In the bottom of an air-shower cabinet, a blower stands on four rubber mounts. Two rails carry them, and this is one rail.

- Each rail takes two mounts, 160 mm apart. A mount is 25 mm across and has an M8 stud, 18 mm long, pointing down.
- The mounts' undersides sit 30 mm above the cabinet's floor, which is 1.2 mm sheet lying on screed.
- The blower weighs 14.5 kg, so each mount bears 36 N. It turns at 2800 rpm.
- Each mount has a stiffness of 42 N/mm. The rail must be at least 20 times as stiff, or it spoils the isolation.
- The studs are screwed in from above; nobody can reach beneath.
- Room on the floor: 430 x 150 mm.
- Air from the shower's chamber is drawn past it at 15 to 35 °C, with the fine dust that a coarse filter lets through.
- 480 a year, with no press tools.

The mounts' studs need depth below them and a thread that nobody has to hold. A hat section gives both. It is folded from 2 mm DC01, stands 30 high and is 50 wide on top. The 18 mm studs end 12 above the cabinet's floor. Two 10.5 holes, 160 apart, locate M8 weld nuts under the top.

The top has to be much stiffer than the rubber. Between the webs it spans 46. Take a strip 50 wide, less the hole, as hinged at both webs: its second moment is 26 mm⁴, and 48 x 210,000 x 26 / 46³ = 2700 N/mm. That is over 60 times the mount's 42.

Feet of 20 on both sides are welded to the floor sheet, which lies on screed and can't sag. The rail is 300 long, 70 past each mount. Its ends stay open, but when the cabinet is coated, powder gets only about as far in as the opening is high, 28. Some 240 in the middle stays thin or bare inside. So the rail's inside and the strip of floor under it must get a coat of weld-through zinc primer, with the nuts' threads plugged, before the rail is welded to the floor.

The model, in FreeCAD:

```python
"""Blower rail. Takes two rubber mounts"""

import math

import FreeCAD as App
import Part
from FreeCAD import Vector

PLATE = 2
WELD_NUT_HOLE = 10.5


def grid(us, vs):
    return [(u, v) for v in vs for u in us]


def row(count, pitch, middle=0):
    return [middle + (k - (count - 1) / 2) * pitch for k in range(count)]


FLANGE = 20
BLOWER_RAIL_L, BLOWER_RAIL_W, RAIL_H = 300, 50, 30
MOUNT_X = row(2, 160)


def drill(piece, places, diameter):
    """Holes at places (x, y) of the piece: right through."""
    box = piece.BoundBox
    holes = [
        Part.makeCylinder(diameter / 2, box.ZLength + 2, Vector(x, y, box.ZMin - 1))
        for x, y in places
    ]
    return piece.cut(holes)


def outline(corners):
    """A face through corners (point, radius), listed anticlockwise."""
    bends = []
    for k, (point, radius) in enumerate(corners):
        if not radius:
            bends.append((point, point, point))
            continue
        back = (corners[k - 1][0] - point).normalize()
        ahead = (corners[(k + 1) % len(corners)][0] - point).normalize()
        half_angle = back.getAngle(ahead) / 2
        reach = radius / math.tan(half_angle)
        inward = (back + ahead).normalize()
        middle = point + inward * (radius / math.sin(half_angle) - radius)
        bends.append((point + back * reach, middle, point + ahead * reach))

    edges = []
    for k, (start, middle, end) in enumerate(bends):
        edges.append(Part.LineSegment(bends[k - 1][2], start).toShape())
        if corners[k][1]:
            edges.append(Part.Arc(start, middle, end).toShape())
    return Part.Face(Part.Wire(edges))


def folded(points, gauge):
    """Section of folded sheet. The points (y, z) run along one face, the metal lies to their left; inside radii of one gauge."""
    points = [Vector(0, y, z) for y, z in points]
    normals = []
    for a, b in zip(points, points[1:]):
        along = (b - a).normalize()
        normals.append(Vector(0, -along.z, along.y))
    near, far = [], []
    for k, point in enumerate(points):
        before, after = normals[max(k - 1, 0)], normals[min(k, len(normals) - 1)]
        other = point + (before + after) * (gauge / (1 + before.dot(after)))
        near_radius = far_radius = 0
        if 0 < k < len(points) - 1:
            left = before.cross(after).x > 0
            near_radius = gauge + gauge * left
            far_radius = gauge + gauge * (not left)
        near.append((point, near_radius))
        far.append((other, far_radius))
    return outline(near + far[::-1])


def hat(top, height, foot, gauge):
    """A hat section across x, standing on its two feet."""
    half = top / 2 - gauge
    left = [(-top / 2 - foot, 0), (-half, 0), (-half, height - gauge)]
    return folded(left + [(-y, z) for y, z in reversed(left)], gauge)


section = hat(BLOWER_RAIL_W, RAIL_H, FLANGE, PLATE)
section.translate(Vector(-BLOWER_RAIL_L / 2, 0, 0))
rail = section.extrude(Vector(BLOWER_RAIL_L, 0, 0))
rail = drill(rail, grid(MOUNT_X, [0]), WELD_NUT_HOLE)

result = rail
Part.show(result)
```
